Inside a drone's body, one cross frame stands behind the rear pins of the wings. It must stiffen the shell there, yet let the fuel tank slide through from the front during assembly.

Interfaces at the frame, X from the centreline and Z from the ground, in mm:
- Shell inside: about 380 wide, Z 328 to 585, tapering slightly aft.
- Tank, of polyethylene: 262 wide, 147 high, corner radius 28. Its underside rests at Z 365 and is lifted 4 while it slides. In service it stands in this frame.
- Floor: 208 wide, Z 362 to 365, passes through and needs support from below.
- Two rails, 30 x 6, centred at X ±115, top at Z 526, pass through.
- A cross tube, 16 in diameter at Z 543, lies against the front face. Each wing loads it with up to 700 N.
- A hatch ledge 2.4 thick and 20 wide runs under the shell at X ±125. Between the two ledges the skin is a removable hatch.

Petrol vapour is possible. Quantity: 100 a year.

The frame has to be a ring: stiff at the rim and open for a tank that takes two thirds of the body's width. Plywood 4 mm thick is light, bonds well to shell and floor, and is laser-cut straight from the drawing. Varnish seals it against fuel and damp.

The tank's opening is 264 wide, with corners of 29 mm at the top and 41 at the bottom. Its top is at Z 517.5, so the tank passes when lifted by 4. Below, a notch 208.3 wide seats the floor on a solid web that reaches down to the belly.

This opening doesn't suit the tank of the brief, for two reasons. At that tank's lower corners, near X ±122 and Z 368, the shell curves in to about 5 from it, and a ring round it would be only 3.4 wide: too weak to stiffen the shell, and easily snapped in handling. And petrol swells polyethylene by about 2%, which is 2.6 at each side of a tank 262 wide. An opening 264 wide gives it 1, so the tank would press and chafe on the plywood.

The tank's designer is therefore asked for a tank 254 wide, with a radius of 40 along the two bottom edges that run fore and aft. It still holds 12 litres, and has 5 clear at each side when new and 2.5 when swollen. The frame is drawn for this tank. The brief's tank would foul the bottom corners by about 3, so no frame is cut until the new size is agreed.

The opening's 41 mm corners leave the ring about 7 wide. A second layer of the same plywood is bonded to the rear face round each of them, from X 85 out to the shell and up to Z 410. With twice the thickness and twice the width, these corners are over eight times as strong in bending as a single layer 3.4 wide.

Shallow slots let the rails through. Above them plywood remains outboard of X 100, where the cross tube is bonded to the front face. Between those points the middle is cut away up to about Z 559 for access and wiring, and a strip closes the ring under the deck. The skin above this strip is the removable hatch, so its top edge stays unglued. The glued rim stands 0.15 from the shell, which is no clearance for a moulded cover: between the ledges the edge is cut 1 lower, and stands 1.15 below the hatch. Notches at the rim, 2.7 from the shell, clear the hatch ledge and its glue.

CAD program (build123d, mm):

```python
"""Rear wing frame, drawn flat: X as in the brief, Y for the brief's Z, and the thickness about Z = 0 with +Z forward.
A second layer lies behind each lower corner."""

import math
from build123d import *

BOND = 0.15
PLY, FRAME_PLY, THICK_PLY = 3, 4, 6
SIDES = (1, -1)  # left and right, or upper and lower
POD_WALL = 2
POD_ROWS = [  # station, half width, top, chine, belly
    (0, 12, 429, 417, 405), (30, 57, 477, 422, 386), (100, 125, 547, 436, 358), (220, 178, 613, 459, 336),
    (400, 202, 644, 483, 326), (620, 205, 626, 509, 326), (850, 205, 598, 531, 326), (1050, 203, 595, 535, 326),
    (1250, 190, 586, 523, 326), (1420, 154, 575, 506, 328), (1560, 104, 570, 495, 384)]
DECK_SHAPE, BELLY_SHAPE = (0.58, 0.22), (0.74, 0.12)  # fullness, lean at the chine
KEEL_DRAFT = 0.05
LID_SIZE = (250, 334)
LIP = 2.4
LIP_REACH = 10
FLOOR_Z = 365
FLOOR_HALF = 104
UNDER_FLOOR = FLOOR_Z - PLY
RAIL_Z = 526
RAIL_X = 115
RAIL_WIDTH = 30
TRAY_Z = RAIL_Z + PLY
TANK = (254, 366, 147)  # the width asked of the tank's designer
TANK_CORNER = 28
TANK_FOOT = 40  # radius of the tank's two bottom edges that run fore and aft
TANK_PLAY = 5  # at each side; swelling in petrol takes half of it
LAYER_X, LAYER_TOP = 85, 410  # inner end and top of the second layer at a lower corner
HATCH_GAP = 1.15  # between the frame and the removable hatch
TANK_SILL = 4
LEG_Y = (769, 1414)
PIN_Y = (944, 1218)
FRAME_Y = (237, LEG_Y[0] + 17 + BOND, PIN_Y[0] - 10 - BOND, PIN_Y[1] + 10 + BOND, LEG_Y[1] + 17 + BOND)


def between(rows, at):
    """The row at a station, on smooth curves that never overshoot the given rows."""
    rates = [[(v - u) / (b[0] - a[0]) for u, v in zip(a, b)] for a, b in zip(rows, rows[1:])]
    slopes = [rates[0], *([2 * p * q / (p + q) if p * q > 0 else 0 for p, q in zip(a, b)] for a, b in zip(rates, rates[1:])), rates[-1]]
    k = max([0, *(i for i, row in enumerate(rows[:-1]) if row[0] <= at)])
    h = rows[k + 1][0] - rows[k][0]
    t = (at - rows[k][0]) / h
    return [(1 + 2 * t) * (1 - t) ** 2 * a + t * (1 - t) ** 2 * h * p + t * t * (3 - 2 * t) * b + t * t * (t - 1) * h * q
            for a, b, p, q in zip(rows[k], rows[k + 1], slopes[k], slopes[k + 1])]


def pod_line(y, t, upper=True):
    """A point (x, z) of the deck or the belly at a station; t runs from 0 on the centre line to 1 at the chine."""
    _, half, top, chine, belly = between(POD_ROWS, y)
    keel, (full, lean) = (top, DECK_SHAPE) if upper else (belly, BELLY_SHAPE)
    start, end = Vector(0, keel), Vector(half, chine)
    corner = Vector(half - lean * abs(keel - chine), keel - math.copysign(KEEL_DRAFT * half, keel - chine))
    first, second = start + (corner - start) * full, end + (corner - end) * full
    return start * (1 - t) ** 3 + first * 3 * t * (1 - t) ** 2 + second * 3 * t * t * (1 - t) + end * t ** 3


def pod_point(y, t, upper=True, inset=0.0, reach=0.0):
    """The same point so far inside the skin, for a plate that reaches so far fore and aft of the station."""
    point = pod_line(y, t, upper)
    along = (pod_line(y, t + 0.001, upper) - point).normalized()
    out = Vector(1, 0) if t == 1 else (Vector(0, 1) if t == 0 else Vector(-along.Y, along.X)) * (1 if upper else -1)
    slope = (pod_line(y + 0.1, t, upper) - point).dot(out) / 0.1
    return point - out * (inset * math.hypot(1, slope) + reach * abs(slope))


def pod_outline(y, inset=0.0, reach=0.0):
    quarters = [[pod_point(y, k / 6, upper, inset, reach) for k in range(7)] for upper in (True, False)]
    return Wire([Edge.make_spline([Vector(s * p.X, p.Y) for p in points], parameters=list(range(7))) for points in quarters for s in SIDES])


def on_deck(y, x=None, z=None, inset=0.0, upper=True):
    """The point of the deck, or of the belly, at a station that has this x, or this z."""
    low, high = 0.0, 1.0
    for _ in range(24):
        middle = (low + high) / 2
        point = pod_point(y, middle, upper, inset)
        low, high = (middle, high) if (point.X < x if z is None else point.Y > z) else (low, middle)
    return Vector(point.X, y, point.Y)


def plate(sketch, thickness):
    """A flat piece about its middle plane."""
    with BuildPart() as part:
        extrude(sketch, thickness / 2, dir=(0, 0, 1), both=True)
    return part.part


def window(x0, x1, y0, y1, radius=0.0):
    with BuildSketch() as sketch:
        with Locations(((x0 + x1) / 2, (y0 + y1) / 2)):
            Rectangle(abs(x1 - x0), abs(y1 - y0))
        if radius:
            fillet(sketch.vertices(), radius)
    return sketch.sketch


def opening(size, x=0.0, y=0.0, radius=0.0, play=0.0):
    return window(x - size[0] / 2 - play, x + size[0] / 2 + play, y - size[1] / 2 - play, y + size[1] / 2 + play, radius)


def frame_face(y, thickness=FRAME_PLY, bond=BOND):
    return Face(pod_outline(y, POD_WALL + bond, thickness / 2))


def tank_way(sill):
    """The opening that the tank slides through."""
    half = TANK[0] / 2 + TANK_PLAY
    with BuildSketch() as way:
        add(window(-half, half, FLOOR_Z + sill, FLOOR_Z + TANK_SILL + TANK[2] + 1.5))
        fillet(way.vertices().group_by(Axis.Y)[-1], TANK_CORNER + 1)
        fillet(way.vertices().group_by(Axis.Y)[0], TANK_FOOT + 1)
    return way.sketch


def lip_notch(y, zone, gap=LIP + 2 * BOND):
    """What is cut off the rim within a zone, to leave that gap under the skin."""
    return zone - frame_face(y, bond=gap)


def ring_frame(y, *openings):
    """A frame that the tank slides through, with a ledge for the floor."""
    with BuildSketch() as frame:
        add(frame_face(y))
        add(tank_way(-2), mode=Mode.SUBTRACT)
        add(window(-FLOOR_HALF - BOND, FLOOR_HALF + BOND, UNDER_FLOOR - BOND, FLOOR_Z + 20), mode=Mode.SUBTRACT)
        add(window(-100, 100, FLOOR_Z + 50, round(on_deck(y, 100).Z) - 15, 12), mode=Mode.SUBTRACT)
        for cut in openings:
            add(cut, mode=Mode.SUBTRACT)
    return plate(frame.sketch, FRAME_PLY)


rails, edge = RAIL_X + RAIL_WIDTH / 2 + BOND, LID_SIZE[0] / 2

with BuildPart() as frame:
    add(ring_frame(FRAME_Y[3], window(-rails, rails, RAIL_Z - THICK_PLY - BOND, TRAY_Z + 0.3),
                   *[lip_notch(FRAME_Y[3], opening((2 * LIP_REACH + 1, 60), s * edge, RAIL_Z + 40)) for s in SIDES],
                   lip_notch(FRAME_Y[3], opening((LID_SIZE[0], 60), 0, RAIL_Z + 40), HATCH_GAP)))
    for s in SIDES:  # the second layer: the same ring one thickness further aft, cut down to a lower corner
        add(Pos(0, 0, -FRAME_PLY) * ring_frame(FRAME_Y[3] + FRAME_PLY, window(-200, 200, LAYER_TOP, 600), window(-200 * s, LAYER_X * s, 300, 600)))

result = frame.part
```
